A rover's gripper has two fingers on cranks, and one servo drives them both. The servo turns the first crank's gear; this part is the second crank, driven by that gear. One a year. Datum: the gears' upper face.

- Driving gear: module 1.5, 18 teeth, 20° pressure angle, 8.4 mm thick, 27 mm away. Both cranks must swing equally and oppositely, through 65°, and lie parallel when shut, square to the line between their pivots. A tooth of the driving gear then points at this pivot.
- Pivot: a fixed 6 mm pin, 8.8 mm long from the datum down, closed by a washer 9 mm across.
- Finger: 5 mm thick with a 6.3 mm bore, turning 38 mm from the pivot. It must run 0.4 mm clear of the gears, with 0.4 mm of end play, and is kept on by a 2.9 mm tapping screw, 9.5 long, with a washer.
- Load: 0.6 N m with the servo stalled and only this finger blocked.
- Dust; no grease.

Equal and opposite swing means an equal gear: 18 teeth of module 1.5. Gear, crank and finger pin are printed as one piece in PETG, so nothing can slip between them.

At a stall the teeth carry 0.6 / 0.0135 = 44 N. Their roots are straight, without fillets, and 2.24 mm thick; the tips stand 3.4 mm above them. With the whole load on one tip, 8.4 mm wide, the root sees 6 × 44 × 3.4 / (8.4 × 2.24²) = 21 MPa, which PETG, good for some 45 MPa, still bears. The teeth are thinned by 0.15 mm, so that printed flanks don't jam in dust. A tooth gap faces the driving gear when the crank lies shut.

The bore is 6.4 mm on the 6 mm pin, and the 8.4 mm thickness leaves 0.4 mm of end play.

At 38 mm a 6 mm pin rises from a 9 mm wide crank. A small shoulder lifts the finger 0.4 mm, and the pin ends 5.8 mm up, 0.4 above the finger. Printed upright, a pin is weakest at its root. Its pilot hole therefore goes 11 mm deep, and the steel screw passes the root.

The model, in CadQuery:

```python
"""Idle jaw."""

from math import acos, cos, degrees, radians, sin, tan
import cadquery as cq

PILOT = 2.3
JAW_MODULE = 1.5
JAW_TEETH = 18
JAW_T = 8.4
JAW_PIN_D = 6
JAW_PLAY = 0.4
JAW_R = JAW_MODULE * JAW_TEETH / 2
CRANK_L = 38
CRANK_W = 9
FINGER_T = 5
JAW_LINK_Z = FINGER_T + 2 * JAW_PLAY  # over the gears' upper face


def polar(r, angle):
    return r * cos(radians(angle)), r * sin(radians(angle))


def gear_outline(first):
    """Involute teeth, 20 degrees, with 0.15 taken off each for play; the first stands at that angle."""
    base, tip, root = JAW_R * cos(radians(20)), JAW_R + JAW_MODULE, JAW_R - 1.25 * JAW_MODULE
    involute = lambda r: degrees(tan(acos(base / r)) - acos(base / r))
    half = lambda r: 90 / JAW_TEETH - degrees(0.075 / JAW_R) + involute(JAW_R) - involute(max(r, base))
    flank = JAW_R + 0.2
    gear = cq.Workplane("XY").moveTo(*polar(root, first - half(base)))
    for k in range(JAW_TEETH):
        a = first + k * 360 / JAW_TEETH
        gear = (
            gear.lineTo(*polar(base, a - half(base)))
            .threePointArc(polar(flank, a - half(flank)), polar(tip, a - half(tip)))
            .lineTo(*polar(tip, a + half(tip)))
            .threePointArc(polar(flank, a + half(flank)), polar(base, a + half(base)))
            .lineTo(*polar(root, a + half(base)))
        )
        if k < JAW_TEETH - 1:
            gear = gear.lineTo(*polar(root, a + 360 / JAW_TEETH - half(base)))
    return gear.close()


def jaw(first):
    """A gear with a crank, whose pin carries a finger."""
    crank = (
        cq.Workplane("XY")
        .center(CRANK_L / 2, 0)
        .slot2D(CRANK_L + CRANK_W, CRANK_W)
        .extrude(-JAW_T)
    )
    pin = cq.Workplane("XY", origin=(CRANK_L, 0, 0))
    return (
        gear_outline(first)
        .extrude(-JAW_T)
        .union(crank)
        .union(pin.circle(CRANK_W / 2).extrude(JAW_PLAY))
        .union(pin.circle(JAW_PIN_D / 2).extrude(JAW_LINK_Z))
        .faces(">Z")
        .workplane(origin=(CRANK_L, 0, 0))
        .hole(PILOT, 11)
    )


result = (
    jaw(-90 + 180 / JAW_TEETH)
    .faces("<Z")
    .workplane(origin=(0, 0, 0))
    .hole(JAW_PIN_D + JAW_PLAY)
)
```
